- Datum: X from the middle, Y up from the unit's lower edge, Z forward from the busbars.
- Job: close the lower end of a fuse switch over three live M12 terminals (X 0, ±81, Y 33, bolts ending at Z 60). It goes on after the cables, which leave downward, and comes off from the front. Air enters here.
- Base: end face Y 7, Z 14 to 92, 249.4 mm wide. Each side wall has a notch 3.3 mm deep, Z 63.8 to 70.2.
- Hinge walls: inner faces X ±111.3, upper edges Y 51.4, at Z 82.
- Rear guard: a 2.3 mm end wall, Y 0 to 2.3, ending at Z 13.7.
- Touch guard above: edge at Y 47, Z 73 to 88; in front of Z 75.5 it keeps within X ±105, so the cover's legs can pass beside it.
- The fuse carrier tips forward 60° about Y 28, Z 63, on arms outside X ±111. Shut, its lower edge is at Y 48; within X ±111 that edge is notched from Z 92 to 102, to pass the cover's apron.
- 20,000 a year.

Cables are already bolted when this cover goes on, so it must pass round them. Its hollow is open to the rear, and each of its three vented fields has score lines that run to that edge. The scores leave 0.9 mm of the 2.5 mm wall, so the piece between them breaks out and the gap slides over the cable.

It is moulded in PA6-GF30 V0, which insulates and resists flame. Four tongues hook over the rear guard's wall and two pegs sit in the side notches. Two long legs then snap over the hinge walls, where a finger can press them in from the front once the carrier is off. Each tooth bends its leg about 1.5 mm over 45 mm: 1.5 x 3.2 x 1.5 / 45² = 0.36% strain.

A shelf rises to Y 46.7, 0.3 mm short of the touch guard, and screens the bolts. A front apron, kept within X ±110 to clear the arms, covers most of the gap under the shut carrier.

The part in CadQuery (millimetres):

```python
"""Bottom cover."""

import cadquery as cq

HALF = 124.7
WALL, DRAFT, PLAY = 2.5, 0.5, 0.3
ROOT, SHUT_OFF = 1, 3  # radius of the inside corners, and draft of the hollow's walls
PITCH = 81
POLES, BARRIERS, SIDES = (-PITCH, 0, PITCH), (-PITCH / 2, PITCH / 2), (-1, 1)
BASE_Y = (7, 266)
FLOOR_Z = 14
RIM_Z = 92
GUARD_Z = 73
SEAT_X = (111, 114)
SEAT_END = 52
BACK_X = (-116, *BARRIERS, 116)
COVER_LATCHES = (82, 20)
SHELF_Y, LEG_W, PEG_Z = 47, 6, (64, 70)  # bottom cover
STEP_Z = 74
APRON_Z = 98
APRON_Y = 38
VENT_ROWS, SCORES = (17.5, 23, 28.5), (14.5, 21.4)


def pad(x0, x1, y0, y1, z0, z1, draft=DRAFT):
    """A rectangular rib or pocket."""
    feature = (
        cq.Workplane("XY")
        .moveTo((x0 + x1) / 2, (y0 + y1) / 2)
        .rect(abs(x1 - x0), abs(y1 - y0))
        .extrude(abs(z1 - z0), taper=draft)
    )
    if z1 < z0:
        feature = feature.mirror("XY")
    return feature.translate((0, 0, z0))


def rail(plane, origin, corners, width):
    """A section on a plane, extruded to both sides."""
    return cq.Workplane(plane, origin=origin).polyline(corners).close().extrude(width / 2, both=True)


def inside_corner(edge):
    """Whether an edge is a long inside corner at the plate or between the apron's walls."""
    c = edge.Center()
    if edge.Length() <= 3 or abs(c.x) > SEAT_X[0] - 1.1 or not 2 - APRON_Z < c.y < -GUARD_Z:
        return False
    lowest = -20 if c.y < 3 - APRON_Z else -1  # the apron's upright corners are centred halfway down
    return lowest < c.z < WALL + 0.5


def vents(z):
    """Three fields of slots for air."""
    return (
        cq.Workplane("XY", origin=(0, -42.5, z))
        .pushPoints([(x, 4 * i) for x in POLES for i in range(-6, 7)])
        .rect(28, 1.8)
        .pushPoints([(x + s * row, y) for x in POLES for row in VENT_ROWS for s in SIDES for y in (-17.5, 0, 17.5)])
        .rect(2.2, 14.5)
        .extrude(-WALL)
    )


def cable_room():
    """The hollow of the bottom cover."""
    room = pad(WALL - HALF, HALF - WALL, WALL - STEP_Z, 0, 0, BASE_Y[0] - WALL, draft=SHUT_OFF)
    return room.edges("not <Z").fillet(ROOT)


def make_bottom_cover():
    """Z is down from the base's end and -Y is forward."""
    low, apron = BASE_Y[0], SEAT_X[0] - 1
    cover = (
        pad(-HALF, HALF, -RIM_Z, -FLOOR_Z, 0, WALL, draft=0)
        .union(pad(-HALF, HALF, -STEP_Z, -FLOOR_Z, 0, low))
        .cut(cable_room())
        .union(pad(-apron, apron, -APRON_Z, -RIM_Z, 0, WALL, draft=0))
    )
    cover = cover.edges("|X").edges("<Y").edges(">Z").chamfer(1.5)
    cover = cover.union(pad(-apron, apron, -APRON_Z, WALL - APRON_Z, 0, low - APRON_Y))
    for s in SIDES:
        cover = cover.union(pad(s * apron, s * (apron - WALL), -APRON_Z, -87, 0, low - APRON_Y))
    cover = cover.cut(pad(-104, -102, -APRON_Z, 1.2 - APRON_Z, WALL, 0, draft=0))

    # A shelf covers the bolts, tongues hook over the rear guard, pegs sit in the side walls
    cover = cover.union(pad(-apron, apron, -GUARD_Z - PLAY - WALL, -GUARD_Z - PLAY, 0, low + PLAY - SHELF_Y))
    for x in BACK_X:
        cover = cover.union(pad(x - 4, x + 4, -FLOOR_Z - 6, -FLOOR_Z + 4, low - WALL, low - WALL - 2))
    peg = [(-PEG_Z[0], 0), (-PEG_Z[1], 0), (0.8 - PEG_Z[1], -3), (-0.1 - PEG_Z[0], -3)]
    for s in SIDES:
        cover = cover.union(rail("YZ", (s * (HALF - WALL / 2), 0, 0), peg, WALL))

    # The legs snap behind the hinge walls and are pressed in from the front, with the carrier off
    x, catch = apron + 0.2, low - SEAT_END + 0.35
    leg = rail(
        "XZ",
        (0, -COVER_LATCHES[0], 0),
        [
            (x - 3.2, 0),
            (x, 0),
            (x, catch),
            (x + 2.6, catch),
            (x + 2.6, catch - 2),
            (x, catch - 8),
            (x - 1.6, catch - 8),
        ],
        LEG_W,
    )
    cover = cover.union(leg).union(leg.mirror("YZ"))
    cover = cover.edges().filter(inside_corner).fillet(ROOT)

    cover = cover.cut(vents(low))
    for x in [pole + s * score for pole in POLES for s in SIDES for score in SCORES]:  # the fields break out from the rear edge for cables or bars
        cover = cover.cut(pad(x - 0.9, x + 0.9, 6 - STEP_Z, 0, low, low - 1.6))
    return cover


result = make_bottom_cover()
```
